This is the right-hand side of an open, two-plate column that hangs from a swivel and carries a dryer's boom. We make 150 a year.

Datum: the swivel axis, the column's top and its middle plane. At the top, a plate 106 mm long holds your inner face 50 mm from the middle plane. At the foot, a box leaning back 8° has its side 40 mm from that plane. Three M10 screws enter it, at 224, 207 and 189 mm behind the axis and 1,055, 1,180 and 1,305 mm down. A grab handle needs M6 threads at 256 mm back, 1,020 mm down, and at 210 mm back, 1,347 mm down.

The boom's root turns about a point 132 mm back and 935 mm down; keep 60 mm away. The pair carries up to 830 N m of bending in its plane, or 345 N m of twist. Place any ties between the plates yourself.

Top and foot are offset both backwards and sideways, so a single flat-cut plate with a shallow joggle does the job. It is laser-cut from 8 mm S355, 106 mm wide to match the top plate.

From about 200 to 580 mm down it slants back at 38°, which brings it behind the boom's root. The outer corners have large radii. Between 818 and 913 mm down it steps in by 10 mm to meet the box.

Bending puts 415,000/(8 × 106²/6) = 28 MPa in each plate. Twist is harder: 345 N m across plates 108 mm apart is 3.2 kN each way. Over half of the 1.05 m free length, that gives about 110 MPa.

Three 11 mm holes take M10 screws into spacers, which tie the pair together along its free length. The handle's holes are tapped directly.

The model, in build123d:

```python
"""Right column plate. x runs forward from the swivel axis, y to the left from the column's middle plane, and z up from the floor; the column's top is at z = 2428."""

import math
from build123d import *

EDGE_BREAK = 0.3
SMALL_HOLE = 16  # holes up to this size, for screws and pins, are only deburred
CARRIAGE_Z = 2468
COLLAR_H = 35
COLLAR_GAP = 5
COLUMN_TOP = CARRIAGE_Z - COLLAR_GAP - COLLAR_H
COLUMN_T, COLUMN_W, COLUMN_GAP, COLUMN_SLANT = 8, 106, 100, 38
COLUMN_KNEE, COLUMN_BACK, COLUMN_JOG = 2225, -346, (1610, 1515)
SPACER_PLACES = ((-10, 2213), (-163, 2011), (-297, 1775))
PIVOT_X, PIVOT_Z, LEAN = -132, 1493, 8
UPRIGHT_W = 80
UPRIGHT_END = -417
LID_T = 3
FOOT_X = -108
FOOT_ZS = (-106, -232, -358)
FOOT_FRONT = -84
GRAB_X = -135
GRAB_Z = -232
GRAB_PITCH = 330
Z = Vector(0, 0, 1)
BOTH = (-1, 1)
CUT = Mode.SUBTRACT


def polar(radius, angle):
    return radius * math.cos(math.radians(angle)), radius * math.sin(math.radians(angle))


def outline(points):
    """A face through corners (x, y) or (x, y, radius)."""
    if sum(a[0] * b[1] - a[1] * b[0] for a, b in zip(points, points[1:] + points[:1])) < 0:
        points = points[::-1]
    corners = []
    for before, here, after in zip(points[-1:] + points[:-1], points, points[1:] + points[:1]):
        corner = Vector(here[:2])
        back, on = (Vector(before[:2]) - corner).normalized(), (Vector(after[:2]) - corner).normalized()
        radius, half = here[2] if len(here) > 2 else 0, math.radians(back.get_angle(on)) / 2
        reach = radius / math.tan(half)
        corners.append((corner + back * reach, corner + (back + on).normalized() * (radius / math.sin(half) - radius), corner + on * reach) if radius else (corner,))
    edges = []
    for this, following in zip(corners, corners[1:] + corners[:1]):
        if len(this) == 3:
            edges.append(Edge.make_three_point_arc(*this))
        if (following[0] - this[-1]).length > 1e-6:
            edges.append(Edge.make_line(this[-1], following[0]))
    return Face(Wire(edges))


def folded(points, thickness, radius):
    """The section of a bent sheet: one face runs through the points, the metal lies to their left, and radius (or a point's third number) is the inside radius."""
    ways = [(Vector(b[:2]) - Vector(a[:2])).normalized() for a, b in zip(points, points[1:])]
    near, far = [], []
    for point, a, b in zip(points, ways[:1] + ways, ways + ways[-1:]):
        inside, turn = point[2] if len(point) > 2 else radius, a.cross(b).Z
        other = Vector(point[:2]) + Z.cross(a + b) * (thickness / (1 + a.dot(b)))
        radii = (0, 0) if abs(turn) < 1e-9 else (inside + thickness, inside) if turn > 0 else (inside, inside + thickness)
        near.append((*point[:2], radii[0]))
        far.append((other.X, other.Y, radii[1]))
    return outline(near + far[::-1])


def break_edges(sheet, thickness, size):
    """Chamfers the outline and cut-outs of the sheet piece in hand on both faces, but not its small holes. Size 0 leaves it as the laser cuts it."""
    if size:
        normals = {}
        for face in sheet.faces():
            for edge in face.edges():
                normals.setdefault(edge, []).append(face.normal_at(edge @ 0.5))
        square = [edge for edge, ways in normals.items() if abs(ways[0].dot(ways[-1])) < 0.5]
        chamfer([edge for edge in square if (edge.radius > SMALL_HOLE / 2 if edge.is_closed else abs(edge.length - thickness) > 0.05)], size)


def on_upright(x, z):
    """A point of the upright, the leaning box at the foot: from x and z in the box's own axes, counted from the boom's pivot, to the plate's x and z."""
    c, s = polar(1, LEAN)
    return PIVOT_X + x * c - z * s, PIVOT_Z + x * s + z * c


edge = EDGE_BREAK
side = -1
edge = edge

half, slope = COLUMN_W / 2, math.tan(math.radians(COLUMN_SLANT))
mitre, low_knee = COLUMN_W * math.tan(math.radians(COLUMN_SLANT / 2)), COLUMN_KNEE + (COLUMN_BACK + half) / slope
high, low = COLUMN_JOG
end, front, back = UPRIGHT_END - LID_T, FOOT_FRONT, FOOT_FRONT - COLUMN_W
with BuildPart() as part:
    with BuildSketch(Plane.XZ):
        add(outline([(half, COLUMN_TOP), (-half, COLUMN_TOP), (-half, COLUMN_KNEE, 80), (COLUMN_BACK, low_knee, 110), (COLUMN_BACK, high + 42, 40), (COLUMN_BACK + 20, high + 12, 15), (COLUMN_BACK + 20, low - 14),
                     (*on_upright(back, end), 8), (*on_upright(front, end), 8), (on_upright(front, 20)[0], low - 14), (on_upright(front, 20)[0], high + 14, 20),
                     (COLUMN_BACK + COLUMN_W, high + 110, 100), (COLUMN_BACK + COLUMN_W, low_knee - mitre, 80), (half, COLUMN_KNEE - mitre, 110)]))
        with Locations(*SPACER_PLACES, *[on_upright(FOOT_X, z) for z in FOOT_ZS]):
            Circle(5.5, mode=CUT)
        with Locations([on_upright(GRAB_X, GRAB_Z + s * GRAB_PITCH / 2) for s in BOTH]):
            Circle(3, mode=CUT)
    extrude(amount=COLUMN_GAP, both=True)
    with BuildSketch(Plane.YZ):
        inner = [(side * COLUMN_GAP / 2, COLUMN_TOP), (side * COLUMN_GAP / 2, high), (side * UPRIGHT_W / 2, low), (side * UPRIGHT_W / 2, 1000)]
        add(folded(inner[::side], COLUMN_T, 8))
    extrude(amount=400, both=True, mode=Mode.INTERSECT)
    break_edges(part, COLUMN_T, edge)

result = part.part
```
